Each plate, 120 a year, holds one muddy track's wheels on a robot chassis, in 10 mm of room between swinging arms and outer wheel discs. Measured (forward,up) in mm from the floor under the hull's middle, it meets five M6 pivots from (-231,130) and five M8 posts with 11 mm locating ends from (-202,166), both at 118 pitch; M8 screws at (-68,130), (50,130), (168,130), (-150,216), (-6,216), (300,189) and (281,134); 32 mm hubs at (-296,246), (45,248) and (372,110); 10 mm stop pins, five from (-223,92.6) at 118 pitch, one at (335,125); and a 10 mm lug at 161.5, down to 184. Road-wheel hubs, 32 mm, swing up 26° about the pivots from (-277,55), and 20.5° about (372,110) from (300,60), while an idler shoe 44 by 40 mm slides 7 back and 14 forward of (390,221) and pushes sideways with up to 770 N.

The sideways push at the idler bends the plate's front end, so strength there decides. S355 sheet 5 mm thick uses half the room and leaves the rest for float and mud. Laser cutting gives the outline and every hole in one pass.

Slots 35 mm wide, open at the lower edge, let the 32 mm hubs swing. The shoe runs in an open fork 40.6 mm wide, whose root lies 7 mm behind the shoe's resting place and has 3 mm radii. The edges sweep into the fork's neck and the front hub's eye with a radius of 28 mm, because a sharp notch there would gather the bending stress.

The locating ends sit in 11.3 mm holes and carry the weight; the 9 and 6.6 mm screw holes only clamp. Hubs and stop pins get 0.2 mm of play for welding. The outline is broken by 0.4 mm on both faces, for hands and for the coating.

CAD program (FreeCAD, mm):

```python
"""Side plate."""

import math
import FreeCAD as App
import Part
from FreeCAD import Vector

CLEAR = {3: 3.4, 4: 4.5, 5: 5.5, 6: 6.6, 8: 9}  # ISO 273 clearance holes
EDGE_BREAK = 0.4  # chamfer on the cut edges that a hand meets, where the sheet is too large to be tumbled
WELD_PLAY = 0.2  # of a hub, sleeve, post or pin in the hole that it is welded into
BELT_T = 10
CLEAT_H = 7
WHEEL_D = 76
WHEEL_PITCH, AXLE_Z = 118, BELT_T + CLEAT_H + WHEEL_D / 2
APPROACH = (372, 110)
IDLER = (390, 221)
ROAD_WHEELS = [(-277 + k * WHEEL_PITCH, AXLE_Z) for k in range(5)] + [(300, 60)]
CARRIERS = [(-296, 246), (45, 248)]
HUB_D = 32
PLATE_T = 5
CORNER_R = 2
PLATE_BOTTOM, PLATE_TOP, PLATE_STEP = 74, 231, 202
LOCATOR, LOCATOR_PLAY = (11, PLATE_T - 0.5), 0.3  # the anchor posts' ends enter the plate and carry its weight
ARM_RUN, ARM_DROP, ARM_SWING, OVERRUN = 46, 75, 24, 2  # an arm meets its buffer at the swing's end, and a hard knock squeezes that by the overrun
PIVOTS = [(y + ARM_RUN, z + ARM_DROP) for y, z in ROAD_WHEELS[:5]]
ANCHOR_OFF, SPACER_OFF = (29, 36), 45  # from each pivot
ANCHORS = [(PIVOTS[0][0] + ANCHOR_OFF[0] + k * WHEEL_PITCH, PIVOTS[0][1] + ANCHOR_OFF[1]) for k in range(-1, 5)]  # the first is a stud on the wall, behind the plate's end
LOW_SPACERS, HIGH_SPACERS = [(y + SPACER_OFF, z) for y, z in PIVOTS[1:4]], [(-150, 216), (-6, 216), (300, 189)]
SPACERS = LOW_SPACERS + HIGH_SPACERS
FRONT_BUFFER = (281, 134)
EYE_R, NOTCH_W = 21, 35
PIVOT_EYE_R = 20
STOP_PIN_D = 12
DROOP_REACH = 28
PIN_SPIGOT = 10
FRONT_SWING = 18.5
FRONT_EYE_R = 22
NOSE_HOLLOW = (35, -2)
NOSE_BLEND_R = 28  # the plate's edges sweep into the eye of the approach hub, which carries the front arm, and into the neck of the idler's fork
FRONT_STOP_R = 40
FRONT_STOP_ANGLE = 158
IDLER_SLACK = -7
IDLER_SPRING = {"wire": 3, "outer": 24, "coils": 11, "free": 86, "fitted": 50}  # 8 N/mm and 290 N, for 200 N in the track
SHOE = (44, 40)
SHOE_PLAY = 0.6
PLUNGER_Y = 231
PLUNGER_HEAD = 12
SEAT_WASHER = (10.5, 30, 2.5)
TENSION_LUG, LUG_SINK = (20, 10, 50), 18  # across, along and high
SEAT_Y = PLUNGER_Y - PLUNGER_HEAD - IDLER_SPRING["fitted"]
LUG_Y = SEAT_Y - SEAT_WASHER[2] - TENSION_LUG[1] / 2


def polar(r, angle, centre=(0, 0)):
    return centre[0] + r * math.cos(math.radians(angle)), centre[1] + r * math.sin(math.radians(angle))


def bearing_of(a, b):
    """Distance and direction from a to b."""
    return math.dist(a, b), math.degrees(math.atan2(b[1] - a[1], b[0] - a[0]))


def tangents(circles):
    """For circles (x, y, r) in anticlockwise order: the direction from each one's centre to the point where a taut band leaves it."""
    return [bearing_of(a[:2], b[:2])[1] - math.degrees(math.acos((a[2] - b[2]) / math.dist(a[:2], b[:2]))) for a, b in zip(circles, circles[1:] + circles[:1])]


def arc(*points):
    return Part.Arc(*[Vector(*p) for p in points]).toShape()


def band(circles):
    """The face inside a taut band round circles; one of negative radius presses it in from outside."""
    leave = tangents(circles)
    edges = []
    for k, (x, y, r) in enumerate(circles):
        nx, ny, nr = circles[(k + 1) % len(circles)]
        wrap = (leave[k] - leave[k - 1]) % 360 - 360 * (r < 0)
        edges.append(arc(*[polar(r, leave[k - 1] + part * wrap, (x, y)) for part in (0, 0.5, 1)]))
        edges.append(Part.LineSegment(Vector(*polar(r, leave[k], (x, y))), Vector(*polar(nr, leave[k], (nx, ny)))).toShape())
    return Part.Face(Part.Wire(edges))


def hollow(a, b, r, left):
    """For a band: the circle that presses it in midway from a to b, and leaves so much beyond the line between them."""
    span, way = bearing_of(a, b)
    return (*polar(r + left, way - 90, polar(span / 2, way, a)), -r)


def arc_slot(centre, r, start, end, width):
    middle, outer, inner = (start + end) / 2, r + width / 2, r - width / 2
    return Part.Face(Part.Wire([
        arc(*[polar(outer, a, centre) for a in (start, middle, end)]),
        arc(polar(outer, end, centre), polar(width / 2, end + 90, polar(r, end, centre)), polar(inner, end, centre)),
        arc(*[polar(inner, a, centre) for a in (end, middle, start)]),
        arc(polar(inner, start, centre), polar(width / 2, start - 90, polar(r, start, centre)), polar(outer, start, centre)),
    ]))


def sheet(face):
    return face.extrude(Vector(0, 0, PLATE_T))


def cutter(face):
    """A tool that reaches through the plate and 1 mm beyond each side."""
    return face.translated(Vector(0, 0, -1)).extrude(Vector(0, 0, PLATE_T + 2))


def uprights(part):
    """The edges that run through the plate's thickness."""
    return [e for e in part.Edges if e.BoundBox.ZLength > PLATE_T / 2]


def corners(part, points):
    return [min(uprights(part), key=lambda e: math.dist((e.CenterOfMass.x, e.CenterOfMass.y), p)) for p in points]


def sharp(part):
    """The corners where the outline turns by more than 15 degrees."""
    def turn(edge):
        a, b = [f.normalAt(*f.Surface.parameter(edge.CenterOfMass)) for f in part.ancestorsOfType(edge, Part.Face)]
        return a.cross(b).Length
    return [e for e in uprights(part) if turn(e) > math.sin(math.radians(15))]


def holes(points, d):
    return [Part.makeCylinder(d / 2, PLATE_T + 2, Vector(x, y, -1)) for x, y in points]


def outlines(part):
    """The outer edges of a flat piece's two faces."""
    return [e for face in part.Faces if face.BoundBox.ZLength < EDGE_BREAK for e in face.OuterWire.Edges]


def mouths(part, d):
    """The edges of all holes of this diameter."""
    return [e for e in part.Edges if isinstance(e.Curve, Part.Circle) and abs(e.Curve.Radius - d / 2) < 1e-3]


ARM_L, ARM_ANGLE = bearing_of((0, 0), (-ARM_RUN, -ARM_DROP))
FRONT_L, FRONT_ANGLE = bearing_of(APPROACH, ROAD_WHEELS[5])
LIMB = [(0, 0, PIVOT_EYE_R), (-ARM_RUN, -ARM_DROP, EYE_R)]
LIMB_FRONT = tangents(LIMB)[1]  # the way that the limb's front edge faces
STOP_PINS = [polar(DROOP_REACH, LIMB_FRONT - 90, polar(PIVOT_EYE_R + STOP_PIN_D / 2, LIMB_FRONT, p)) for p in PIVOTS] + [polar(FRONT_STOP_R, FRONT_STOP_ANGLE, APPROACH)]
JAW_TIPS, JAW = [(IDLER[0] + 31, IDLER[1] + e * 26, 5) for e in (-1, 1)], (IDLER[0] - 12, IDLER[1], 35)  # the plate round the fork that guides the idler: at its tips and at its root
FORK_ROOT = IDLER[0] + IDLER_SLACK - SHOE[0] / 2
FORK_W, FORK_R = SHOE[1] + SHOE_PLAY, 3  # its root is rounded like the shoe's corners
PLATE_REAR = [(CARRIERS[0][0], 198), (-318, 128), (-316, 110), (-300, 86), (-260, PLATE_BOTTOM)]
PLATE_FRONT = [(296, PLATE_BOTTOM), (330, 98), APPROACH, IDLER, (JAW[0], JAW[1] + JAW[2]), (350, JAW[1] + JAW[2]), (330, PLATE_STEP)]
PLATE_BACK = [(97, PLATE_STEP), CARRIERS[1], (7, PLATE_TOP), (CARRIERS[0][0], PLATE_TOP)]
PLATE_WELD_HOLES = {HUB_D + WELD_PLAY: CARRIERS + [APPROACH], PIN_SPIGOT + WELD_PLAY: STOP_PINS}  # by diameter; no screw head covers these

nose = band([(*APPROACH, FRONT_EYE_R), hollow(APPROACH, JAW_TIPS[0][:2], *NOSE_HOLLOW), *JAW_TIPS, JAW])
ears = [band([(y, z, EYE_R), (y + 25, PLATE_STEP - 25, 30)]) for y, z in CARRIERS]
notches = [arc_slot(p, ARM_L, ARM_ANGLE - ARM_SWING - OVERRUN, ARM_ANGLE + 12, NOTCH_W) for p in PIVOTS]
notches.append(arc_slot(APPROACH, FRONT_L, FRONT_ANGLE - FRONT_SWING - OVERRUN, FRONT_ANGLE + 12, NOTCH_W))
eye_root = polar(FRONT_EYE_R, bearing_of(APPROACH, PLATE_FRONT[1])[1], APPROACH)

outline = [Vector(*p) for p in PLATE_REAR + PLATE_FRONT + PLATE_BACK]
plate = sheet(Part.Face(Part.makePolygon(outline + outline[:1])))
plate = plate.multiFuse([sheet(face) for face in [nose, *ears]]).removeSplitter()
for notch in notches:  # for the wheel hubs
    plate = plate.cut(cutter(notch))
fork_left, fork_right = FORK_ROOT + FORK_R, FORK_ROOT + 2 * SHOE[0] - FORK_R
fork_low, fork_high = IDLER[1] - FORK_W / 2 + FORK_R, IDLER[1] + FORK_W / 2 - FORK_R
fork = band([(fork_left, fork_low, FORK_R), (fork_right, fork_low, FORK_R), (fork_right, fork_high, FORK_R), (fork_left, fork_high, FORK_R)])
plate = plate.cut(cutter(fork))
plate = plate.makeFillet(NOSE_BLEND_R, corners(plate, [eye_root, PLATE_FRONT[-1]]))
plate = plate.makeFillet(CORNER_R, sharp(plate))
lug_w = TENSION_LUG[1] + WELD_PLAY
plate = plate.cut(Part.makeBox(lug_w, 2 * LUG_SINK, PLATE_T + 2, Vector(LUG_Y - lug_w / 2, PLATE_STEP - LUG_SINK, -1)))
for d, points in (*PLATE_WELD_HOLES.items(), (LOCATOR[0] + LOCATOR_PLAY, ANCHORS[1:]), (CLEAR[8], SPACERS + [FRONT_BUFFER]), (CLEAR[6], PIVOTS)):
    plate = plate.cut(holes(points, d))
plate = plate.makeChamfer(EDGE_BREAK, outlines(plate))
for d in PLATE_WELD_HOLES:
    plate = plate.makeChamfer(EDGE_BREAK, mouths(plate, d))

result = plate
Part.show(result)
```
